In a terminal for 4 to 16 mm² copper wire, a screw closes the jaw, but nothing that turns may touch the strands. This part goes between. Origin: the fixed clamping face, on the screw's axis; x points to the screw, z to where the wire comes in.

- Cage: tunnel 7.2 mm wide, z ±4.25, ending at the nut wall at x 8.4; its four upright corners have a 0.5 mm radius.
- Screw tip: a neck 3.2 mm across and 1.2 mm long, then a button 4 mm across and 1.1 mm long. The screw is already in the nut wall when the two are joined.
- Jaw: shuts fully and opens to 5.5 mm; the part must follow the screw both ways.
- Push: 2.4 kN.
- No wire may slip in on the screw's side, at any opening.
- Free space above the cage to z 5.8 and below it to z −10.7.
- 300,000 a year.

One strip of 0.8 mm brass, folded in a progressive die, does all of this.

The front face is unbroken and 6.8 mm wide, so strands meet only a flat plate. The button presses on its back: 2400 N over 12.6 mm² is 191 MPa, with the wire backing it up.

To draw the plate back, the strip folds up behind into a second leg with a keyhole. The button goes in through a 4.2 mm hole, then the plate drops 1.6 mm and a 3.4 mm slot holds the neck. The space above allows only 0.5 mm of lift, so it can't unhook.

Thickness matters here. Face, 1.3 mm gap and leg add up to 2.9 mm, which leaves exactly the 5.5 mm opening if the leg can lie flat on the nut wall. A leg 6.8 mm wide like the face can't: its edges meet the tunnel's rounded corners 0.1 mm too soon, and the jaw opens to only 5.4 mm. So the leg is 6 mm wide. That clears the corners even with the neck's 0.1 mm of play in the slot, and still leaves 0.9 mm on each side of the keyhole.

At the top the strip bends over into a 9 mm flap. With the jaw shut it still reaches 0.6 mm over the nut wall, so there is no way in behind.

The part in CadQuery (millimetres):

```python
"""Pressure plate, drawn with the jaw 1 mm open.

The brief's origin lies at x 17.7, y 0, z 44.75 here; the axes point the same way.
"""

import cadquery as cq

PLAY = 0.1
STRIP_T = 1.5
STRIP_X = 16.2
CAGE_Z = 40.5
CAGE_H = 8.5
JAW_GAP = 1
JAW_T = 0.8
JAW_W = 6.8
JAW_LEG_W = 6
JAW_FLAP = 9
JAW_FOLD_Z, JAW_FOLD_R, KEYHOLE_DROP = 38.5, 0.65, 1.6
NECK_D = 3.2
BUTTON_D = 4
JAW_X = STRIP_X + STRIP_T + JAW_GAP
CAGE_TOP = CAGE_Z + CAGE_H
CLAMP_Z = CAGE_Z + CAGE_H / 2

under, top = CAGE_TOP + 0.2, CAGE_TOP + 0.2 + JAW_T
back, leg = JAW_X + JAW_T, JAW_X + JAW_T + 2 * JAW_FOLD_R

plate = (
    cq.Workplane("XZ")
    .moveTo(JAW_X, JAW_FOLD_Z)
    .lineTo(JAW_X, top - 2 * JAW_T)
    .tangentArcPoint((JAW_X + 2 * JAW_T, top), relative=False)
    .lineTo(JAW_X + JAW_FLAP, top)
    .lineTo(JAW_X + JAW_FLAP, under)
    .lineTo(back + JAW_T, under)
    .tangentArcPoint((back, under - JAW_T), relative=False)
    .lineTo(back, JAW_FOLD_Z)
    .tangentArcPoint((leg, JAW_FOLD_Z), relative=False)
    .lineTo(leg, under - JAW_T)
    .lineTo(leg + JAW_T, under - JAW_T)
    .lineTo(leg + JAW_T, JAW_FOLD_Z)
    .tangentArcPoint((JAW_X, JAW_FOLD_Z), relative=False)
    .close()
    .extrude(JAW_W / 2, both=True)
)

# the leg is narrower than the face, to clear the tunnel's rounded corners
relief = (
    cq.Workplane("YZ", origin=(leg, 0, (JAW_FOLD_Z + under - JAW_T) / 2))
    .pushPoints([(-JAW_W / 2, 0), (JAW_W / 2, 0)])
    .rect(JAW_W - JAW_LEG_W, under - JAW_T - JAW_FOLD_Z)
    .extrude(JAW_T)
)

# keyhole for the screw's button
keyhole = (
    cq.Workplane("YZ", origin=(leg, 0, 0))
    .moveTo(0, CLAMP_Z - KEYHOLE_DROP)
    .circle(BUTTON_D / 2 + PLAY)
    .extrude(JAW_T)
    .moveTo(0, CLAMP_Z - KEYHOLE_DROP / 2)
    .slot2D(KEYHOLE_DROP + NECK_D + 2 * PLAY, NECK_D + 2 * PLAY, 90)
    .extrude(JAW_T)
)

result = plate.cut(relief).cut(keyhole)
```
